Please design the piece that links a small gearmotor to the arm outside a rolling cat toy. Motor and shell turn about it at up to 500 rpm, dry, among cat hair.

All z are along the axle from the ball's centre. The gearbox face is at 13.6, with a 4 mm bush 0.7 mm high. Its 3 mm shaft is 5 mm long, with a flat (2.5 mm across) that starts 1 mm from the face. The shell has a 6.6 mm bore from 15.9 to 19.3, and behind it a 9.2 mm chamber back to the gearbox. The arm has a 5 mm square socket with 0.6 mm corners, from 19.5 to a floor at 22.5. A 1.7 × 6 screw comes through that floor, its head seated at 25.1.

Torque peaks at 13 mN m. Pulls reach 60 N across the axle and 50 N along it, and none of that may reach the gearbox. Yearly need: 200,000.

Acetal runs dry against the shell, and injection moulding forms the D-bore with one core pin.

The 6.4 mm journal has 0.2 mm of play and bears over about 3.1 mm: 60 / (6.4 × 3.1) = 3 MPa. A flange of 8.6 × 1 mm sits behind the bore and takes outward pulls. A flat on it, 3.7 mm from the axis, leaves the gate's mark 0.9 mm of room to the chamber's wall.

To spare the gearbox, the D-bore is a slip fit with 0.2 mm of play and ends at z 19.0, 0.4 mm past the shaft. That is no more play than the journal has, so whether a hard pull across touches the shaft is to be tested. An inward push closes the 0.2 mm between arm and shell first. A 0.7 mm chamfer at the bore's mouth clears the shoulder where the shaft's flat begins.

The outer end is a 4.9 mm square with 0.8 mm corners, up to z 22.5. Its 1.35 mm pilot lets the screw cut its own thread.

The part in CadQuery (millimetres):

```python
"""Drive hub. In the ball's frame. It runs in the drive shell, which traps its flange, slips on the shaft, and is screwed into the yoke's square socket."""

import math

import cadquery as cq

LEAD_IN = 0.3
PLAY = 0.2
PIVOT_Z = 19.3
THRUST_Z = 15.9
SHAFT_D = 3
SHAFT_FLAT = 2.5
SHAFT_L = 5
MOTOR_Z = 13.6
PILOT_D = 1.35
SQUARE = 5
SQUARE_Y = PIVOT_Z + PLAY
HUB_END = SQUARE_Y + 3
SQUARE_PLAY = 0.1
HUB_D, HUB_CORNER, HUB_FLANGE_D, HUB_FLANGE_T = 6.4, 0.8, 8.6, 1
HUB_GATE_X = -3.7  # a flat on the flange, on which the gate's vestige turns clear of the shell
SHAFT_PLAY, SHAFT_END_PLAY = PLAY, 0.4
SHAFT_LEAD_IN = 0.7  # the mouth of the hub's bore also clears the shoulder where the shaft's flat ends

flange, shoulder, floor = THRUST_Z - PLAY, SQUARE_Y - SQUARE_PLAY, MOTOR_Z + SHAFT_L + SHAFT_END_PLAY
start = flange - HUB_FLANGE_T
journal = HUB_D / 2

hub = (
    cq.Workplane("XZ")
    .polyline([
        (0, start),
        (HUB_FLANGE_D / 2, start),
        (HUB_FLANGE_D / 2, flange),
        (journal + LEAD_IN, flange),
        (journal, flange + LEAD_IN),
        (journal, shoulder),
        (0, shoulder),
    ])
    .close()
    .revolve(360, (0, 0, 0), (0, 1, 0))
)
gate_flat = (
    cq.Workplane("YZ", origin=(HUB_GATE_X, 0, start))
    .rect(2 * HUB_FLANGE_D, 4 * HUB_FLANGE_T)
    .extrude(-HUB_FLANGE_D)
)
square = (
    cq.Workplane("XY", origin=(0, 0, shoulder))
    .rect(SQUARE - SQUARE_PLAY, SQUARE - SQUARE_PLAY)
    .extrude(HUB_END - shoulder)
    .edges("|Z").fillet(HUB_CORNER)
    .faces(">Z").edges().chamfer(LEAD_IN)
)

# D-bore for the N20 shaft
bore_r = (SHAFT_D + SHAFT_PLAY) / 2
flat_x = SHAFT_FLAT - (SHAFT_D - SHAFT_PLAY) / 2
flat_y = math.sqrt(bore_r**2 - flat_x**2)
bore = (
    cq.Workplane("XY", origin=(0, 0, start))
    .moveTo(flat_x, -flat_y)
    .threePointArc((-bore_r, 0), (flat_x, flat_y))
    .close()
    .extrude(floor - start)
)

hub = hub.cut(gate_flat).union(square).cut(bore)
hub = (
    hub.faces("<Z")
    .edges(cq.selectors.BoxSelector((-journal, -journal, start - 1), (journal, journal, start + 1), boundingbox=True))
    .chamfer(SHAFT_LEAD_IN)
)
hub = (
    hub.faces(">Z")
    .workplane(origin=(0, 0, HUB_END))
    .cskHole(PILOT_D, PILOT_D + 0.4, 90, depth=HUB_END - floor)
)

result = hub
```
